Inside a mock surgical drill, a finger pull must work a small push switch. Design the moving piece; 30 are needed a year. With z in the direction of pull and x down the grip, the housing offers a 3 mm pin at x = 14, z = 93.5 and an opening 14.6 mm wide from x = 34.7 to 62.6. Behind the opening, from z = 95, a pocket 18.6 mm wide, from x = 32.4 to 64.3, stops the piece after 3.4° of swing. A slot 8.6 mm wide, clear from z = 89.7 up, joins the pin to the opening. A return spring, 5 mm across and 12 mm long when fitted, bears on the housing at x = 41, z = 103. The switch's plunger waits at x = 54, z = 97.3; it closes after 1.5 mm and may travel 2.5 mm. Gloved fingers may pull with 50 N.

A sliding trigger can cock and jam when pulled at one end, so this one swings on the pin. The switch sits 40 mm from the pivot, and 3.4° moves the trigger 2.4 mm there. Less 0.3 mm of free play, the plunger goes in about 2.1 mm: past its closing point, short of its end.

A block 27 mm long and 14 mm wide fills the opening with 0.3 mm at each side. Its sloping front has 3 mm rounded edges for the finger. Behind it, a 2 mm rim stands out all round; it keeps the trigger in the housing and carries a hard pull into the stop, so the switch doesn't take it.

The lever to the pin is 7 mm high and 8 mm wide, with a 3.25 mm hole that turns freely after painting. A socket 6 mm deep holds the spring, from z = 91 to its seat in the housing. Block, rim and lever are one piece of nylon, printed from powder.

The part in build123d (millimetres):

```python
"""Trigger. Swings on a pin inside the drill, so that it can't cock in its opening."""

import math
from build123d import *

trigger_x, trigger_front, trigger_wide, trigger_back, trigger_flange = (35, 62), (68, 73), 14, 95, 2
trigger_pivot = (14, 93.5)
trigger_lever = (7, 8)
trigger_pin = (3, 20)
trigger_spring_x = 41
trigger_spring = (5, 0.5, 12, 16)
front_view = Plane.XZ


def slab(sketch, z0, z1, mode=Mode.ADD, plane=Plane.XY):
    extrude(plane.offset(z0) * sketch.sketch, z1 - z0, dir=plane.z_dir, mode=mode)


def block(x, y, z, mode=Mode.ADD):
    with Locations((sum(x) / 2, sum(y) / 2, sum(z) / 2)):
        Box(abs(x[1] - x[0]), abs(y[1] - y[0]), abs(z[1] - z[0]), mode=mode)


def rounds(spots, section, mode, plane):
    tool = Solid.revolve(Face(Wire.make_polygon([(r, 0, z) for r, z in section])), 360, Axis.Z)
    add([plane.location * Pos(*spot) * tool for spot in spots], mode=mode)


def holes(spots, d, mouth, floor, chamfer_by=0, far_chamfer=0, plane=Plane.XY):
    """Round holes from mouth to floor, with lead-ins."""
    r, way = d / 2, math.copysign(1, floor - mouth)
    start = [(r + chamfer_by, mouth), (r, mouth + way * chamfer_by)] if chamfer_by else [(r, mouth)]
    end = [(r, floor - way * far_chamfer), (r + far_chamfer, floor)] if far_chamfer else [(r, floor)]
    rounds(spots, [(0, mouth), *start, *end, (0, floor)], Mode.SUBTRACT, plane)


trigger_face = trigger_back + trigger_flange
spring_seat = trigger_face - 6

(x0, x1), half = trigger_x, trigger_wide / 2
with BuildPart() as trigger:
    with BuildSketch(front_view):
        Polygon((x0, trigger_front[0]), (x1, trigger_front[1]), (x1, trigger_back), (x0, trigger_back), align=None)
    extrude(amount=half, both=True)
    fillet(trigger.edges().filter_by(lambda e: e.center().Z < trigger_front[1] and abs(e.center().Y) > 1), 3)
    block((x0 - 2, x1 + 2), (-half - 2, half + 2), (trigger_back, trigger_face))
    with BuildSketch() as lever:
        SlotCenterPoint(((trigger_pivot[0] + x0 + 1) / 2, trigger_pivot[1]), trigger_pivot, trigger_lever[0])
    slab(lever, -trigger_lever[1] / 2, trigger_lever[1] / 2, plane=front_view)
    holes([trigger_pivot], trigger_pin[0] + 0.25, -half, half, plane=front_view)
    holes([(trigger_spring_x, 0)], trigger_spring[0] + 0.8, trigger_face, spring_seat)

result = trigger.part
```
